We need the rear arm of a quadcopter, one shape for left and right. Its propeller runs 2.6 mm from the tail, and full thrust of 16 N may use up no more than 1 mm of that.

Left arm, from the craft's centreline (x = 0, y aft):
- Rotor axis at (82.5, 77); the arm heads outward and aft at 52 degrees from sideways.
- Two M3 screws on the arm's line, 100 and 120 mm inboard of the rotor, clamp it between plates. The upper plate begins at 92.6 mm.
- The opposite arm meets it at x = 0. The front arm's edge runs from (0, -27.7) to (30.5, -35.3).
- Motor: 23 mm foot, four M3 on a 16 mm circle, 45 degrees off the arm's line; a 4.7 mm screw head at its centre needs a key from below. The bell is 28.5 mm across and needs shielding aft.
- Blade tips run 22 mm above the arm's top.

Carbon sheet can't be cut here.

The gap at the tail decides this arm. When it bends, the propeller leans inward, by the slope times the blade's height over the arm's middle.

With G10 at 20 GPa and a 10 x 5 mm section, the slope is 16 x 92.6² / (2 x 20,000 x 104) = 0.033. Over 24.5 mm that is 0.8 mm, inside the limit. A 4 mm thickness would give about 1.5 mm.

At the inner end a 3.2 mm hole leaves 6.8 mm of width: 16 x 100 / 28.3 = 56 MPa nominal, well within what G10 bears.

The root is cut 0.1 mm short of both the centreline and the front arm, so the four roots pack together without jamming. At the outer end a pad carries the motor, with a long horn aft that stands about 3 mm beyond the bell. A 7 mm hole lets the key through.

It is drilled and routed from sheet and has no top or bottom, so it turns over for the right side.

CAD program (FreeCAD, mm):

```python
"""Rear arm, as it lies on the left. The origin is on the rotor axis at the arm's underside; x (u) runs outward along the arm, y (v) across it, aft and inward."""

import math
import FreeCAD as App
import Part
from FreeCAD import Vector

FRONT_X, FRONT_Y, FRONT_SWEEP = 94.5, -59.5, -14
REAR_X, REAR_Y, REAR_SWEEP = 82.5, 77, 52
FRONT, REAR = (FRONT_X, FRONT_Y, FRONT_SWEEP), (REAR_X, REAR_Y, REAR_SWEEP)
ARM_T = 5
CORNER_R = 1.5
M3_CLEAR = 3.2
ARM_W, ARM_GAP = 10, 0.1
PAD_NECK = [(1.5, 9.6), (-5.7, 11), (-11.5, 5.8), (-18, ARM_W / 2)]
PAD_HORNS = [(12.6, 3), (15.8, 8), (11, 12.9)], [(12.6, 3), (12.2, 8), (9.3, 10.8)]  # the long one points forward on the front arms and aft on the rear ones
MOTOR_PCD, MOTOR_OPENING = 16, 7  # standard 16 mm foot of a 2207 motor
FRONT_SHOULDER = [(-64, ARM_W / 2), (-68, 8), (-110, 8), (-110, -10.5), (-78, -10.5), (-70, -ARM_W / 2)]
REAR_BOLTS = [-100, -120]


def anticlockwise(points):
    area = sum(a[0] * b[1] - b[0] * a[1] for a, b in zip(points, points[1:] + points[:1]))
    return points if area > 0 else points[::-1]


def grown(points, by):
    """An outline moved outward, with mitred corners."""
    points, out = anticlockwise(points), []
    for a, b, c in zip(points[-1:] + points, points, points[1:] + points[:1]):
        m, n = (Vector(q[1] - p[1], p[0] - q[0], 0).normalize() for p, q in ((a, b), (b, c)))
        shift = (m + n) * (by / (1 + m.dot(n)))
        out.append((b[0] + shift.x, b[1] + shift.y))
    return out


def pair(*points):
    return [(side * x, y) for x, y in points for side in (1, -1)]


def square(pitch, y):
    return pair((pitch / 2, y - pitch / 2), (pitch / 2, y + pitch / 2))


def on_arm(arm, u, v=0):
    """x, y of a point that is given along and across an arm."""
    x, y, sweep = arm
    c, s = math.cos(math.radians(sweep)), math.sin(math.radians(sweep))
    return x + u * c - v * s, y + u * s + v * c


def arm_frame(arm):
    """Takes the frame's x, y into a left arm's u, v."""
    x, y, sweep = arm
    return App.Placement(Vector(x, y, 0), App.Rotation(Vector(0, 0, 1), sweep)).inverse()


def plate(points):
    corners = [Vector(x, y, 0) for x, y in anticlockwise(points)]
    return Part.Face(Part.makePolygon(corners + corners[:1])).extrude(Vector(0, 0, ARM_T))


def hole(diameter, u, v):
    return Part.makeCylinder(diameter / 2, ARM_T + 2, Vector(u, v, -1))


MOTOR_HOLES = square(MOTOR_PCD / math.sqrt(2), 0)


def horned(horns, neck, hand):
    """The end of an arm, from one edge round to the other; the long horn lies toward hand x v."""
    upper, lower = (horn + neck for horn in horns[::hand])
    return [(u, -v) for u, v in lower[::-1]] + upper


def make_arm(arm, hand, root, bolts, neighbour):
    """The roots butt on the centre line and against each other; turned over, an arm serves the other side."""
    to_arm = arm_frame(arm).toMatrix()
    part = plate(horned(PAD_HORNS, PAD_NECK, hand) + root)
    other_side = Part.makeBox(100, 300, ARM_T + 2, Vector(ARM_GAP - 100, -150, -1))
    part = part.cut(other_side.transformed(to_arm))
    part = part.cut(plate(grown(neighbour, ARM_GAP)).transformed(to_arm)).removeSplitter()

    upright = [e for e in part.Edges if abs(e.CenterOfMass.z - ARM_T / 2) < 0.001]
    part = part.makeFillet(CORNER_R, upright)

    holes = [hole(MOTOR_OPENING, 0, 0)] + [hole(M3_CLEAR, u, v) for u, v in MOTOR_HOLES + bolts]
    return part.cut(holes)


root = [(-145, ARM_W / 2), (-145, -ARM_W / 2)]

result = make_arm(REAR, 1, root, [(u, 0) for u in REAR_BOLTS], [on_arm(FRONT, u, v) for u, v in FRONT_SHOULDER])
Part.show(result)
```
